Please design the housing shell of a benchtop acid-dosing sampler: front wall and both sides, 40 a year. Datum: the bench under the middle of the front wall, y to the rear.

It stands on a steel base at z 51.5, with M4 threads at x -200, 0, 100, y 11 and at x ±275, y 110, 195. At z 405 it carries a beam 90 deep, screwed down with M4 at x ±271, y 52 and 70. Beam and arm weigh about 7 kg and push sideways with up to 42 N. Dosing drives at x 158 and 221 each need a 27.6 valve foot through the front at z 345, and a 9 wide arm sweeping z 180 to 250. The back cover meets it at y 220.5 (M4 at x ±272, z 90 and 400) and roofs it from z 491 at y 91, falling 8 degrees. Each drive hangs on three M4 studs, at x 29, 29 and -16 and z -206, 18 and -45 from its valve. A guard and shields hang on M4 studs at x ±273, z 95, 231 and 364. A hose duct's M4 knobs pass through the front at x ±220, z 394 into the beam's lip. The sides take the roof's M4 screws at y 159, z 447, and an M4 hose clip each, on the left at y 170, z 300 and on the right at y 117, z 349. Mains inlet on the right, with the shell's M4 earth screw at y 35, z 87; plugs on the left. Acid runs down the front.

Acid on the front decides the layout: front and sides are one folded blank, so no upright seam faces the wet side. I take 1.5 mm 5052, lasered, folded and powder coated. It is light, and at 40 a year it needs no tooling. Round the earth screw the inside is masked from the coat, as the terminal needs bare metal.

The sideways push of 42 N, 353 mm above the base, is a racking moment of 15 N m. The front wall takes it in shear as a panel. Flanges of 17 mm turn inward at the top of the sides, where clinch nuts take the beam's screws, and at the rear for the back cover. Further returns along the bottom sit on the base.

The plunger slots are 11 x 81, which leaves 1 mm on each side of the arm and room beyond its sweep. The valve holes are 28. Behind the beam the sides rise to 491 and follow the roof's slope. The shell is too large for our tumbler, so its long cut edges are broken by 0.25 by hand before folding. The screw holes stay sharp.

Acid could get in through the front at two places. The bottom flange ends at x ±260, and the sides' returns begin at y 24. Round the corner between them a plain edge would stand 3 mm clear of the base, so the sheet runs on down there to z 52 and leaves 0.5 mm. This gap, the 2 mm reliefs at its ends and the front's joint with the base are filled with FKM sealant when the shell is screwed down. The sealant must be cut and renewed whenever the shell comes off. The plunger slots lie open right under the valves. Above the middle of each, a PVC strip 2 thick, 5 wide and 25 long is glued across the wall with the same sealant at a slope of 20 degrees, its lower end above z 260, to lead a leak past the slot; the syringe leaves 3.5 mm for it. The strip does not catch a leak that runs down the syringe: this drops on the arm and can creep in along it. So I ask the drives' designer for an FKM O-ring 11 x 1.5 on each arm, between syringe and wall, for the acid to drip off there. On the 9 wide arm it measures 12 across, so it cannot slip in through the slot.

CAD program (CadQuery, mm):

```python
"""Shell."""

import math
import cadquery as cq

BACK, UP, DOWN = (0, 1, 0), (0, 0, 1), (0, 0, -1)
SIDES = (-1, 1)
CLEAR = {3: 3.4, 4: 4.5, 5: 5.5}
CLINCH_NUT = {3: (4.2, 6.3, 1.5), 4: (5.4, 7.9, 2)}  # shank, body, height
SHEET = 1.5  # thickness and inner bend radius of folded pieces
BEND = 2 * SHEET
EDGE_BREAK, LONG_EDGE = 0.25, 30  # on the pieces that are too large to tumble
BASE_HALF = 285
FOOT_H = 10
FOOT_NUT_T = 1.5
TUBE_W = 20
TUBE_H = 40
TUBE_Z = FOOT_H + FOOT_NUT_T
TABLE_Z = TUBE_Z + TUBE_H
TUBE_X, TRAY_HALF = BASE_HALF - TUBE_W / 2, BASE_HALF - TUBE_W
CROSS_Y = 11
SILL_X, SIDE_FIX_Y = (-200, 0, 100), (110, 195)  # screws of the shell
SHELL_HALF, SHELL_DEEP, SHELL_TOP = 284, 220.5, 405
ROOF_Y, ROOF_Z, ROOF_SLOPE = 91, 491, 8
RETURN = 17  # flat length of the shell's flanges
BACK_FIX_X, BACK_FIX_Z = 272, (90, 400)
ROOF_FIX_Y, ROOF_FIX_Z = 159, 447
INLET_Y, INLET_Z, INLET_CUT, INLET_FIX = 120, 89, (27.5, 47.5), 20  # IEC 60320 C14 with fuse and switch
EARTH_Y, EARTH_Z = 35, 87
CLIPS = {-1: (170, 300), 1: (117, 349)}  # y, z of the hose clip on each side
USB_Y, USB_Z, USB_HOLE = 180, 200, 22.3
LEVEL_SOCKETS, STOP_SOCKET, PUMP_OUTLET, PROBE_SOCKET = [(125, 110), (155, 110)], (185, 155), (185, 110), (185, 250)
M8 = dict(plug=8, mount=12, hole=12.2, nut=18, long=34)  # IEC 61076-2-104
M12 = dict(plug=12, mount=16, hole=16.2, nut=22, long=44)  # IEC 61076-2-101, coding A
DUCT_KNOB_X = 220
DUCT_KNOB_Z = 394
BEAM_FIX = [(s * 271, y) for s in SIDES for y in (52, 70)]
BURETTE_X, VALVE_Z = (158, 221), 345
VALVE_FOOT = 27.6
SLOT_W, SLOT_Z = 11, (-167, -86)
DRIVE_STUDS = [(29, -206), (29, 18), (-16, -45)]
KNOB_X = 273
KNOB_Z = (364, 231, 95)


def flange(a, b, inside, out, leg, t=SHEET, r=SHEET, angle=90):
    """A bend on the edge a-b of a sheet's inner face, and the leg after it: a length, or an outline along and across the edge."""
    a, b, inside, out = map(cq.Vector, (a, b, inside, out))
    along, width = (b - a).normalized(), (b - a).Length
    hinge = (a + inside * r, a + inside * r + out.cross(inside))
    corners = leg if isinstance(leg, list) else [(0, 0), (width, 0), (width, leg), (0, leg)]
    section = cq.Wire.makePolygon([a, b, b - inside * t, a - inside * t], close=True)
    outline = cq.Wire.makePolygon([a + along * u + out * v for u, v in corners], close=True)
    bend = cq.Solid.revolve(cq.Face.makeFromWires(section), angle, *hinge)
    flat = cq.Solid.extrudeLinear(cq.Face.makeFromWires(outline), inside * -t)
    return cq.Workplane(obj=bend).union(cq.Workplane(obj=flat.rotate(*hinge, angle)))


def break_edges(sheet, size):
    """A folded piece's long cut edges, on both sides; holes for screws and clinch nuts stay sharp."""
    cut, skin = [], []
    for face in sheet.faces().vals():
        narrow = face.Area() < SHEET * sum(edge.Length() for edge in face.Edges()) / 2
        (cut if narrow else skin).append(face)
    rims = {edge.hashCode() for face in cut for edge in face.Edges()}
    edges = [edge for face in skin for edge in face.Edges() if edge.hashCode() in rims and edge.Length() > LONG_EDGE]
    return sheet.newObject(edges).chamfer(size)


def roof(y):
    return ROOF_Z - (y - ROOF_Y) * math.tan(math.radians(ROOF_SLOPE))


low, high, inner = TABLE_Z + BEND, SHELL_TOP - BEND, SHELL_HALF - SHEET
rear, relief = SHELL_DEEP - BEND, 2
foot = TABLE_Z + 0.5  # round the front corners the sheet runs down to here; sealant fills the rest
side = [(foot, BEND), (high, BEND), (high, ROOF_Y), (ROOF_Z, ROOF_Y), (roof(SHELL_DEEP), SHELL_DEEP), (SHELL_TOP + 20 + relief, SHELL_DEEP),
        (SHELL_TOP + 20 + relief, rear - relief), (SHELL_TOP + 20, rear - relief), (SHELL_TOP + 20, rear), (low, rear),
        (low, 24 - relief), (foot, 24 - relief)]

# front panel
edge_x, sill_x = SHELL_HALF - BEND, TRAY_HALF - 5
notch_x = sill_x + relief
shell = (
    cq.Workplane("XZ")
    .polyline([(-edge_x, foot), (-notch_x, foot), (-notch_x, low), (notch_x, low), (notch_x, foot), (edge_x, foot),
               (edge_x, SHELL_TOP), (-edge_x, SHELL_TOP)])
    .close()
    .extrude(-SHEET)
)

# sill, sides and their flanges
shell = shell.union(flange((-sill_x, SHEET, low), (sill_x, SHEET, low), BACK, DOWN, RETURN))
for s in SIDES:
    outward, inward = (s, 0, 0), (-s, 0, 0)
    shell = (
        shell
        .union(flange((s * edge_x, SHEET, foot), (s * edge_x, SHEET, high), BACK, outward, [(z - foot, y - BEND) for z, y in side]))
        .union(flange((s * inner, 24, low), (s * inner, rear - 4, low), inward, DOWN, RETURN - 3))
        .union(flange((s * inner, 24, high), (s * inner, ROOF_Y - 5, high), inward, UP, RETURN))
        .union(flange((s * inner, rear, low + 8), (s * inner, rear, SHELL_TOP + 20), inward, BACK, RETURN))
    )

# holes in the bottom, top and back flanges
shell = (
    shell.copyWorkplane(cq.Workplane("XY", origin=(0, 0, TABLE_Z)))
    .pushPoints([(s * TUBE_X, y) for s in SIDES for y in SIDE_FIX_Y] + [(x, CROSS_Y) for x in SILL_X])
    .circle(CLEAR[4] / 2)
    .cutBlind(SHEET)
    .copyWorkplane(cq.Workplane("XY", origin=(0, 0, SHELL_TOP)))
    .pushPoints(BEAM_FIX)
    .circle(CLINCH_NUT[4][0] / 2)
    .cutBlind(-SHEET)
    .copyWorkplane(cq.Workplane("XZ", origin=(0, SHELL_DEEP, 0)))
    .pushPoints([(s * BACK_FIX_X, z) for s in SIDES for z in BACK_FIX_Z])
    .circle(CLINCH_NUT[4][0] / 2)
    .cutBlind(SHEET)
)

# front: knobs, burette valves and drives
shell = (
    shell.copyWorkplane(cq.Workplane("XZ"))
    .pushPoints([(s * KNOB_X, z) for s in SIDES for z in KNOB_Z])
    .circle(4 / 2)
    .cutBlind(-SHEET)
    .pushPoints([(s * DUCT_KNOB_X, DUCT_KNOB_Z) for s in SIDES])
    .circle(CLEAR[4] / 2)
    .cutBlind(-SHEET)
    # a PVC drip strip is glued on above each slot
    .pushPoints([(x, VALVE_Z + sum(SLOT_Z) / 2) for x in BURETTE_X])
    .rect(SLOT_W, SLOT_Z[1] - SLOT_Z[0])
    .cutBlind(-SHEET)
    .pushPoints([(x, VALVE_Z) for x in BURETTE_X])
    .circle((VALVE_FOOT + 0.4) / 2)
    .cutBlind(-SHEET)
    .pushPoints([(x + u, VALVE_Z + v) for x in BURETTE_X for u, v in DRIVE_STUDS])
    .circle(4 / 2)
    .cutBlind(-SHEET)
)

# both sides: roof screw and hose clip
for s in SIDES:
    shell = (
        shell.copyWorkplane(cq.Workplane("YZ", origin=(s * inner, 0, 0)))
        .pushPoints([(ROOF_FIX_Y, ROOF_FIX_Z)])
        .circle(CLEAR[4] / 2)
        .cutBlind(s * SHEET)
        .pushPoints([CLIPS[s]])
        .circle(CLINCH_NUT[4][0] / 2)
        .cutBlind(s * SHEET)
    )

# right side: mains inlet and earth
shell = (
    shell.copyWorkplane(cq.Workplane("YZ", origin=(inner, 0, 0)))
    .pushPoints([(INLET_Y, INLET_Z)])
    .rect(*INLET_CUT)
    .cutBlind(SHEET)
    .pushPoints([(INLET_Y + s * INLET_FIX, INLET_Z) for s in SIDES])
    .circle(CLINCH_NUT[3][0] / 2)
    .cutBlind(SHEET)
    .pushPoints([(EARTH_Y, EARTH_Z)])
    .circle(CLEAR[4] / 2)
    .cutBlind(SHEET)
)

# left side: sockets
shell = (
    shell.copyWorkplane(cq.Workplane("YZ", origin=(-inner, 0, 0)))
    .pushPoints([*LEVEL_SOCKETS, STOP_SOCKET, PROBE_SOCKET])
    .circle(M8["hole"] / 2)
    .cutBlind(-SHEET)
    .pushPoints([PUMP_OUTLET])
    .circle(M12["hole"] / 2)
    .cutBlind(-SHEET)
    .pushPoints([(USB_Y, USB_Z)])
    .circle(USB_HOLE / 2)
    .cutBlind(-SHEET)
)

result = break_edges(shell, EDGE_BREAK)
```
